- Inner half of a toy robot's left shin and foot, which never move against each other. It holds a wheel drive and carries up to 12 N.
- Datum, mm: x outward from the seam (this half is negative), y back from the knee axis, z above the floor.
- Outer half: 5 diameter spigots with screw holes at (y −54, z 13.5) and (−10, 68).
- Drive: ears 2 thick, centred on the seam, clamped at (3, 50) and (41, 36), where the outer half has 4.2 spigots. Wheel 29 diameter, x −17.4 to −24.8, axle at (−8, 14).
- Steel pins 4 × 40, centred on the seam, at (0, 119.1) and (15, 119.1), held fast here. The thigh between them reaches x −14.5; it turns on the first pin, and a link hidden in it turns on the second.
- Rollers 16 × 16 on 3 × 40 pins at (−38, 8.4) and (49, 8).
- A sole plate hooks in at x −26.8, y −23.5 and 28.
- A toe band 1.2 thick is glued on outside, with 2.45 diameter pegs at (−47, 23) and (−33, 21.5) that reach in to x −19.5 and −24.
- The other leg begins beyond x −44.
- 50,000 a year.

Since shin and foot never move against each other, they are one ABS moulding with 2 mm walls. It has no ankle joint to assemble or wear. Its widest point is about x −37, clear of the other leg.

The knee's two pins must not work loose, so each presses about 5.4 mm deep into a 3.95 mm hole. Their posts are tied into the knee's ear by 1.6 mm ribs. The ear's face stands 0.15 mm off the thigh.

The roller pins carry little and simply lie in 3.15 mm holes, trapped when the halves close.

Four screw wells open on this inner side, where they are least seen. Two of them stop 1 mm from the seam and so clamp the drive's 2 mm ears. The floor is open for wheels and rollers, and its edge forms a ledge for a sole plate's hooks.

The part in CadQuery (millimetres):

```python
"""Left lower leg inner."""

import math
import cadquery as cq

wall = 2
draft, pin_draft, end_draft = 1, 0.6, 2
gap = 0.15  # a side, between mouldings that fit or run
hip_z = 189
thigh_length = 72
link_offset = 15  # the hidden leg link stands this far behind hip and knee
stride = 14
knee_z = hip_z - thigh_length * math.cos(math.radians(stride))
clear_d = 2.9
boss_d, spigot_d, spigot_length = 5.8, 5, 1.2
well_d, well_bore, well_floor = 8.6, 5.8, 3


def spot(axis, at, height):
    a, b = at[:2]
    return cq.Vector(*{"x": (height, a, b), "y": (a, height, b), "z": (a, b, height)}[axis])


def lean(length, degrees=draft):
    return abs(length) * math.tan(math.radians(degrees))


def polar(radius, degrees, centre=(0, 0)):
    return centre[0] + radius * math.cos(math.radians(degrees)), centre[1] + radius * math.sin(math.radians(degrees))


def rect(a0, a1, b0, b1):
    return [(a0, b0), (a1, b0), (a1, b1), (a0, b1)]


def both(half):
    """An outline and its mirror image about the first coordinate's zero."""
    return [*half, *((-p[0], *p[1:]) for p in half[::-1] if p[0])]


def group(solids):
    """Several solids on one workplane."""
    return cq.Workplane().newObject(solids)


def inset(corners, by):
    """The outline with each side moved inward."""
    pts = [cq.Vector(*p[:2]) for p in corners]
    turn = math.copysign(1, sum(p.cross(q).z for p, q in zip(pts, pts[1:] + pts[:1])))
    out = []
    for k, p in enumerate(pts):
        m, n = (cq.Vector(0, 0, turn).cross(d).normalized() for d in (p - pts[k - 1], pts[(k + 1) % len(pts)] - p))
        q, r = p + (m + n) * (by / (1 + m.dot(n))), (*corners[k], 0)[2]
        out.append((q.x, q.y, r and max(r - by * math.copysign(1, turn * m.cross(n).z), 0.6)))
    return out


def outline(corners):
    """A closed wire through corners (a, b) or (a, b, radius)."""
    pts, bends = [cq.Vector(*p[:2]) for p in corners], []
    for k, p in enumerate(pts):
        r, u, v = (*corners[k], 0)[2], (pts[k - 1] - p).normalized(), (pts[(k + 1) % len(pts)] - p).normalized()
        half = u.getAngle(v) / 2
        bends.append([p + u * (r / math.tan(half)), p + (u + v).normalized() * (r / math.sin(half) - r), p + v * (r / math.tan(half))] if r else [p])
    edges = []
    for bend, after in zip(bends, bends[1:] + bends[:1]):
        if len(bend) == 3:
            edges.append(cq.Edge.makeThreePointArc(*bend))
        if (after[0] - bend[-1]).Length > 1e-6:
            edges.append(cq.Edge.makeLine(bend[-1], after[0]))
    return cq.Wire.assembleEdges(edges)


def slab(axis, corners, root, tip, taper=draft):
    """An outline at height root, extruded to tip and narrowing on the way."""
    plane = cq.Plane(spot(axis, (0, 0), root), spot(axis, (1, 0), 0), spot(axis, (0, 0), tip - root))
    flip = round(plane.yDir.dot(spot(axis, (0, 1), 0)))
    corners = [(p[0], flip * p[1], *p[2:]) for p in corners]
    if sum(p[0] * q[1] - p[1] * q[0] for p, q in zip(corners, corners[1:] + corners[:1])) < 0:
        corners.reverse()
    face = cq.Face.makeFromWires(outline(corners))
    return cq.Solid.extrudeLinear(face, cq.Vector(0, 0, abs(tip - root)), taper).moved(cq.Location(plane))


def turned(axis, at, profile):
    """A profile of (radius, height) revolved; one that doesn't start on the axis is a ring."""
    points = [spot(axis, polar(r, 37, at), h) for r, h in profile]
    face = cq.Face.makeFromWires(cq.Wire.makePolygon(points, close=True))
    return cq.Solid.revolve(face, 360, spot(axis, at, 0), spot(axis, at, 1))


def peg(axis, at, d, root, tip, taper=pin_draft):
    """A boss, pin or hole of diameter d at its tip, wider toward its root."""
    return turned(axis, at, [(0, root), (d / 2 + lean(tip - root, taper), root), (d / 2, tip), (0, tip)])


def even(rows, count):
    """Rows of numbers at even steps of the first, on curves that pass through the given ones and never overshoot."""
    steps = [b[0] - a[0] for a, b in zip(rows, rows[1:])]
    rates = [[(v - u) / h for u, v in zip(a, b)] for a, b, h in zip(rows, rows[1:], steps)]
    slopes = [rates[0], *([2 * p * q / (p + q) if p * q > 0 else 0 for p, q in zip(a, b)] for a, b in zip(rates, rates[1:])), rates[-1]]
    out = []
    for i in range(count):
        s, k = i * sum(steps) / (count - 1), 0
        while k < len(steps) - 1 and s > steps[k]:
            s, k = s - steps[k], k + 1
        t, h = s / steps[k], steps[k]
        out.append([(1 + 2 * t) * (1 - t) ** 2 * a + t * (1 - t) ** 2 * h * p + t * t * (3 - 2 * t) * b + t * t * (t - 1) * h * q for a, b, p, q in zip(rows[k], rows[k + 1], slopes[k], slopes[k + 1])])
    return out


def guided(points):
    """A smooth edge that touches each inner side of the guide polygon at its middle."""
    if len(points) == 2:
        return cq.Edge.makeLine(*points)
    if len(points) == 3:
        return cq.Edge.makeBezier(points)
    sides = list(zip(points[1:-2], points[2:-1]))
    through = [points[0], *((p + q) * 0.5 for p, q in sides), points[-1]]
    tangents = [(points[1] - points[0]) * 2, *(q - p for p, q in sides), (points[-1] - points[-2]) * 2]
    return cq.Edge.makeSpline(through, tangents=tangents, parameters=[float(k) for k in range(len(through))], scale=False)


def lofted(sections, axes, side, creases, ruled):
    """Lofts sections (station, tilt, points). The points (across, up from the seam) guide a curve that has corners at "creases".
    axes names the directions across, up and along; tilt slopes a section for draft."""
    wires = []
    for station, tilt, points in sections:
        pts = [cq.Vector(*(dict(zip(axes, (u, side * v, station + v * math.tan(math.radians(tilt)))))[a] for a in "xyz")) for u, v in points]
        cuts = [0, *creases, len(pts) - 1]
        edges = [guided(pts[a:b + 1]) for a, b in zip(cuts, cuts[1:])]
        wires.append(cq.Wire.assembleEdges([*edges, cq.Edge.makeLine(pts[-1], pts[0])]))
    return cq.Solid.makeLoft(wires, ruled)


def hull(rows, t, axes, side, creases=(), smooth=0, ends=(1, 1)):
    """Half a body through rows (station, points), set in by the thickness t all round. smooth: the number of sections of a flowing loft; ends: how many t each end is set in."""
    flat = [[w, *(c for p in points for c in p)] for w, points in rows]
    flat = even(flat, smooth) if smooth else flat
    for k, near, way in ((0, 1, ends[0]), (-1, -2, -ends[1])):
        flat[k] = [a + (b - a) * way * t / (flat[near][0] - flat[k][0]) for a, b in zip(flat[k], flat[near])]
    rows = [(r[0], [cq.Vector(u, v) for u, v in zip(r[1::2], r[2::2])]) for r in flat]
    sections = []
    for k, (w, pts) in enumerate(rows):
        turn, sides = math.copysign(1, pts[0].x - pts[-1].x), []
        for j in range(len(pts) - 1):
            n = cq.Vector(0, 0, turn).cross(pts[j + 1] - pts[j]).normalized()
            slopes = [n.dot(q[j] + q[j + 1] - pts[j] - pts[j + 1]) / (2 * (x - w)) for x, q in rows[max(k - 1, 0):k + 2] if x != w]
            sides.append((n, t * sum(math.hypot(1, s) for s in slopes) / len(slopes)))
        seam, points = (cq.Vector(0, 1), -abs(t) / 2), []
        for p, (m, a), (n, b) in zip(pts, [seam, *sides], [*sides, seam]):
            cross = m.cross(n).z
            q = p + (cq.Vector(a * n.y - b * m.y, b * m.x - a * n.x) * (1 / cross) if abs(cross) > 0.5 else (m * a + n * b) * (1 / (1 + m.dot(n))))
            points.append((q.x, q.y))
        sections.append((w, end_draft * ((k == 0) - (k == len(rows) - 1)), points))
    return lofted(sections, axes, side, creases, not smooth)


def oval(u0, u1, high, full, below=0):
    """Guide points of half an oval; full is 0.42 for an ellipse and more for a squarer one."""
    mid, half, slope = (u0 + u1) / 2, (u1 - u0) / 2, lean(full * high, end_draft)
    return [(u1, -below), (u1 - slope, full * high), (mid + full * half, high), (mid - full * half, high), (u0 + slope, full * high), (u0, -below)]


def rod(axis, at, d, start, end):
    return peg(axis, at, d, start, end, 0)


def bosses(axis, places, side, tip=-2, d=boss_d):
    return [peg(axis, p, d, side * 50, side * tip) for p in places]


def wells(axis, places, side, seat=0):
    socket, bore, floor = spigot_d / 2 + gap, well_bore / 2, well_floor + seat
    profile = [(0, -2), (socket, -2), (socket, spigot_length + seat), (clear_d / 2, spigot_length + seat), (clear_d / 2, floor), (bore, floor), (bore + lean(50, pin_draft), 50), (0, 50)]
    return [turned(axis, p, [(r, side * h) for r, h in profile]) for p in places]


knee_half, knee_r, knee_out, knee_post_d = 14.5, 11.5, 27.5, 8
knee_pin_d = 4
knee_pin_length = 40
pivot_press = 0.05
shin_rows = [(46, -19, 18, 17.5), (86, -22.5, 25, 30.5), (106, -21.5, 21, 23)]  # z, front, back, half width
guard_rows = [[(67, 21.8, 6), (72, 23, 13), (85, 24.3, 18), (105, 23.3, 20)], [(81, 24, 4), (85, 25.2, 9), (94, 25.2, 12.5), (104.5, 24.4, 14)]]  # z, depth, half width
foot_bottom, crease_z = 4, 17
foot_rows = [(foot_bottom, [(-55, 0), (-54.5, 13), (-48, 23), (-20, 33), (40, 35), (61, 21), (63, 0)]), (crease_z, [(-73, 0), (-72, 15), (-54, 24.5), (-19, 34.5), (41, 35.8), (63, 21), (65, 0)]),
             (33, [(-71.5, 0), (-70.5, 13), (-52, 21.5), (-19, 30), (41, 33), (62, 20), (64, 0)]), (75, [(-69, 0), (-68, 8), (-50, 13), (-19, 22), (38, 24.5), (58, 14), (60, 0)])]
instep_rows = [(-78, 27, 14), (-65, 33, 22), (-45, 39.5, 31), (-25, 46.5, 39), (0, 48, 42)]  # y, height at the seam and at the side
heel_outline = [(-8, -4), (-8, 42), (10, 50), (23, 68), (34, 67), (70, 28), (70, -4)]
heel_counter = [(8, 17.3), (12, 21), (33, 25), (37, 45), (23, 66), (23, 75), (75, 75), (75, 17.3)]
toe_oval_rows = {0: [(crease_z, 0.5), (31, -0.8)], 1.4: [(crease_z, 0.9), (23.4, 1.5), (31, -0.6)]}  # the rim and, set in, the oval: z, and how far it stands ahead of the toe's crease
toe_rim = [(-3, 17.9, 0), (10, 18.5, 25), (20.5, 22.8, 1), (12, 28.6, 20), (-3, 29.9, 0)]  # x, z
toe_band_pegs, toe_peg_d = [(-47, 23, 19), (-33, 21.5, 23.5)], 2.5
ankle, ankle_half, shin_bulge, cup_depth = (3, 50), {1: 34.3, -1: 31.5}, {1: 2, -1: -1}, 1.8
ankle_bars = [((-15.5, 48.5), 9, 14), ((-10, 48), 10, 27)]  # place, diameter, half length
leg_screws = [(-54, 13.5, 19), (-10, 68, 19)]
foot_ears = [(*ankle, 20), (41, 36, 20)]
roller_d, roller_half, roller_lift, roller_pin_d, roller_pin_length = 16, 8, 0.4, 3, 40
roller_places = [(-38, roller_d / 2 + roller_lift), (49, roller_d / 2)]  # the front one only stops tipping, so that the wheels always bear
sole_opening = both([(0, -47.7), (13, -47), (26.8, -27.5), (26.8, 42), (13, 58), (0, 58.7)])


def foot_form(t, side):
    instep = hull([(y, [(z, 0), (z - 0.6, 14), (e, 33), (e - 10, 42), (-5, 42), (-5, 0)]) for y, z, e in instep_rows], t, "zxy", side, (3, 4), smooth=9)
    top = cq.Workplane(obj=instep).union(heel_form(t, side))
    return cq.Workplane(obj=hull(foot_rows, t, "yxz", side, (2, 3, 4, 5))).intersect(top)


def heel_form(t, side):
    return slab("x", inset(heel_outline, t), -side * abs(t) / 2, side * 41, 4)


def cup(r, face, t, side):
    """The end of a profile: the dish in a knee's or an ankle's face."""
    return [(r + t / 2, side * (face - t)), (r - cup_depth + t / 2, side * (face - t - cup_depth)), (0, side * (face - t - cup_depth))]


def knee_ear(t, side):
    inner, end = side * (knee_half + gap - t), side * (knee_out - t)
    barrel = turned("x", (0, knee_z), [(0, inner), (knee_r - t, inner), (knee_r - t - 0.3, end - side * (2.5 - t / 2)), (knee_r - 2.6 - t / 2, end), *cup(6.2, knee_out, t, side)])
    stalk = [(-7, 98), (9, 98), (link_offset + 3.4, knee_z - 2), (link_offset, knee_z + 3), (-7, knee_z + 3)]
    return [barrel, slab("x", inset(stalk, t), inner, side * (22.5 - t), 2)]


def lower_leg_form(t, side):
    shin = [(z, f, b, w + shin_bulge[side] * (k == 1)) for k, (z, f, b, w) in enumerate(shin_rows)]
    return (
        foot_form(t, side)
        .union(hull([(z, [(f, 0), (f + 0.4, w * 0.4), (f + 3, w * 0.72), (f + 12, w), (b - 10, w), (b - 0.6, w * 0.6), (b, 0)]) for z, f, b, w in shin], t, "yxz", side, ends=(-1.5, 1)))
        .union(hull([(z, oval(-y, 0, x, 0.6)) for z, y, x in guard_rows[0]], t, "yxz", side, smooth=8, ends=(1, 1.5)))
        .union(turned("x", ankle, [(0, -side * t / 2), (14.2 - t, -side * t / 2), (13.4 - t, side * (ankle_half[side] - 3.5 - t / 2)), (10.3 - t / 2, side * (ankle_half[side] - t)), *cup(7.6, ankle_half[side], t, side)]))
        .union(group(knee_ear(t, side)))
        .union(group([peg("x", at, d - 2 * t, -side * t / 2, side * (half - t), draft) for at, d, half in ankle_bars]))
    )


def toe_oval(side, by):
    proud = hull([(z, [(y - out, x) for y, x in foot_rows[1][1]]) for z, out in toe_oval_rows[by]], 0, "yxz", side, (2, 3, 4, 5))
    return cq.Workplane(obj=proud).intersect(slab("y", [(side * x, z, r) for x, z, r in inset(toe_rim, by)], -55, -80, 0))


def lower_leg_notches(side):
    """Openings for the knee block and the sole."""
    return [slab("x", rect(-19.5, 19.3, 100.5, 135), -side, side * (knee_half + gap), 3), slab("z", sole_opening, 1, 7.3, 0)]


def lower_leg_half(side, standing):
    """The posts for the knee pin and the link pin are ribbed to the knee's ear."""
    knee_pins, ear_face, ear_wall = [(0, knee_z), (link_offset, knee_z)], side * (knee_half + gap), side * (knee_out - 1)
    ribs = [slab("x", [polar(w, a + 90, polar(r, a, knee_pins[0])) for r, w in ((3, 0.8), (reach, 0.8), (reach, -0.8), (3, -0.8))], ear_wall, ear_face, pin_draft)
            for a, reach in ((0, 12.4), (90, 10.4), (205, 10.4), (315, 17.3))]
    half = lower_leg_form(0, side).union(hull([(z, oval(-y, -15, x, 0.6)) for z, y, x in guard_rows[1]], 0, "yxz", side, smooth=8))
    for by in toe_oval_rows:
        half = half.union(toe_oval(side, by))
    counter = (
        cq.Workplane(obj=hull(foot_rows, -1.2, "yxz", side, (2, 3, 4, 5)))
        .intersect(heel_form(-0.8, side))
        .intersect(slab("x", heel_counter, 0, side * 40))
    )
    half = half.union(counter).union(peg("x", knee_pins[1], knee_post_d - 0.3, ear_face, side * 23, draft))
    standing = [*standing, *bosses("x", roller_places, side, roller_half + 0.3), *(peg("x", p, knee_post_d - 0.6, ear_wall, ear_face) for p in knee_pins), *ribs]
    standing += [peg("x", p, boss_d - 0.4, side * 40, side * (p[2] - 1.6)) for p in toe_band_pegs]
    cavity = lower_leg_form(wall, side).union(group(lower_leg_notches(side))).cut(group(standing))
    return (
        half.cut(cavity)
        .cut(group([peg("x", p, roller_pin_d + gap, 0, side * (roller_pin_length / 2 + 0.1)) for p in roller_places]))
        .cut(group([rod("x", p, knee_pin_d - pivot_press, side * 14, side * (knee_pin_length / 2 + 0.1)) for p in knee_pins]))
        .cut(group([peg("x", p, 2, side * 19, side * 24.5) for p in roller_places] + [peg("x", knee_pins[0], 3, side * 19, side * (knee_out - cup_depth - wall))]))
        .cut(group([peg("x", p, toe_peg_d, side * 40, side * p[2]) for p in toe_band_pegs]))
    )


part = lower_leg_half(-1, bosses("x", leg_screws, -1, d=well_d) + bosses("x", foot_ears, -1, wall / 2, well_d))

result = part.cut(group(wells("x", leg_screws + foot_ears, -1)))
```
